A robot's drive rod hangs on spherical bearings, which would let it roll about its own length until it rubs its forks; this ring, one beside each bearing, must hold that roll under half a degree. It sits in a 72 mm bore in the iron rod that runs from 14 to 18.8 mm off the bearing's centre, with a wider cast relief from there to the rod's face at 20 mm and the fork's face at 24 mm, and works on a plain steel sleeve of 49.96 mm that swings to and fro through 130° at up to 0.1 m/s. It carries only the rod's tendency to tip, gets no regular grease, and must live with dust; 600 are needed a year.

The ring slides slowly on steel, dry and lightly loaded, which suits acetal. It is turned from bar, bored and parted off.

The outside is 72.09 mm, so it presses into the 72 mm bore. That grip does not last in the cold: for each degree acetal shrinks about 0.007 mm more than the iron bore, so the 0.09 mm is gone some 13° below a room's 20 °C, as in an unheated hall in winter. A length of 5 mm would fill the 4.8 mm bore, but the fork would be 5 mm further out, so a loose ring could walk right out of its bore and leave the rod free to roll. The ring is therefore 8 mm long: it stands 2 mm out of the rod's face and ends 2 mm short of the fork, so even when it has slid that far, over 2 mm of it is still in the bore.

The bore is made 50.2 mm. Pressing the ring in closes it by about 0.1 mm, which leaves some 0.15 mm on the sleeve. The ring's far edge lies 22 mm from the bearing's centre, so the rod can roll 0.07 / 22, or about 0.2° each way. Even if the bore did not close at all, it would be about 0.3°. A loose ring leaves 72 - 49.96 - 21.89 = 0.15 mm of play in all, inside and out, and some 0.09 mm more at -20 °C; at the edge of the rod's bore, 18.8 mm out, that is 0.12 / 18.8, still under 0.4°. Small chamfers start it into the seat and onto the sleeve.

The model, in build123d:

```python
"""Drive guide ring. z = 0 is its face at the bearing, 14 mm off the bearing's centre; the ring runs from there to -z, away from the bearing."""

from functools import cache
from build123d import *

PRESS = 0.09
COARSE = {3: 0.5, 4: 0.7, 5: 0.8, 6: 1, 8: 1.25, 10: 1.5, 12: 1.75, 16: 2, 24: 3}
GUIDE_BORE = 50.2
GUIDE_RING_L = 8  # ends 2 short of the fork, which keeps a ring that the cold has loosened in its bore
DRIVE_GUIDE_D = 72


def tap_drill(hole):
    return round(hole.d - (hole.pitch or COARSE[hole.d]) + 0.01, 1) if hole.thread else hole.d


def machine(seats=(), holes=()):
    """Cuts seats and holes out of the part that is being built."""
    for seat in seats:
        r, lead = seat.d / 2, seat.lead * seat.fit
        mouth = [(r, seat.height - lead), (r + lead, seat.height)] if lead else [(r, seat.height)]
        half = Wire.make_polygon([(a, 0, b) for a, b in [(0, 0), (r, 0), *mouth, (0, seat.height)]])
        add(Plane(Vector(seat.at), z_dir=seat.way) * Solid.revolve(Face(half), 360, Axis.Z), mode=Mode.SUBTRACT)
    drills = []
    for hole in holes:
        r = tap_drill(hole) / 2
        mouth = [(hole.d / 2, -0.8), (hole.d / 2, hole.thread), (r, hole.thread)] if hole.thread else [(hole.sunk / 2, -0.8), (hole.sunk / 2, 0), (r, hole.sunk / 2 - r)] if hole.sunk else [(r, -0.8)]
        half = Wire.make_polygon([(a, 0, b) for a, b in [(0, -0.8), *mouth, (r, hole.depth), (0, hole.depth + 0.6 * r)]])
        drills.append(Plane(Vector(hole.at), z_dir=hole.way) * Solid.revolve(Face(half), 360, Axis.Z))
    if drills:
        add(drills, mode=Mode.SUBTRACT)


def chamfered(profile):
    """A half section (r, z) with each corner that has a third size cut off by it."""
    points = []
    for before, point, after in zip(profile[-1:] + profile[:-1], profile, profile[1:] + profile[:1]):
        here = Vector(point[:2])
        ends = [here + (Vector(other[:2]) - here).normalized() * point[2] for other in (before, after)] if len(point) > 2 else [here]
        points += [(round(p.X, 3), round(p.Y, 3)) for p in ends]
    return points


def turned(profile, holes=()):
    with BuildPart() as piece:
        with BuildSketch(Plane.XZ):
            with BuildLine():
                Polyline(*chamfered(profile), close=True)
            make_face()
        revolve(axis=Axis.Z)
        machine(holes=holes)
    return piece.part


def guide_ring(d):
    return [(GUIDE_BORE / 2, -GUIDE_RING_L, 0.3), ((d + PRESS) / 2, -GUIDE_RING_L, 0.3), ((d + PRESS) / 2, 0, 0.5), (GUIDE_BORE / 2, 0, 0.3)]


DRIVE_GUIDE = guide_ring(DRIVE_GUIDE_D)


@cache
def make_drive_guide_ring():
    return turned(DRIVE_GUIDE)


result = make_drive_guide_ring()
```
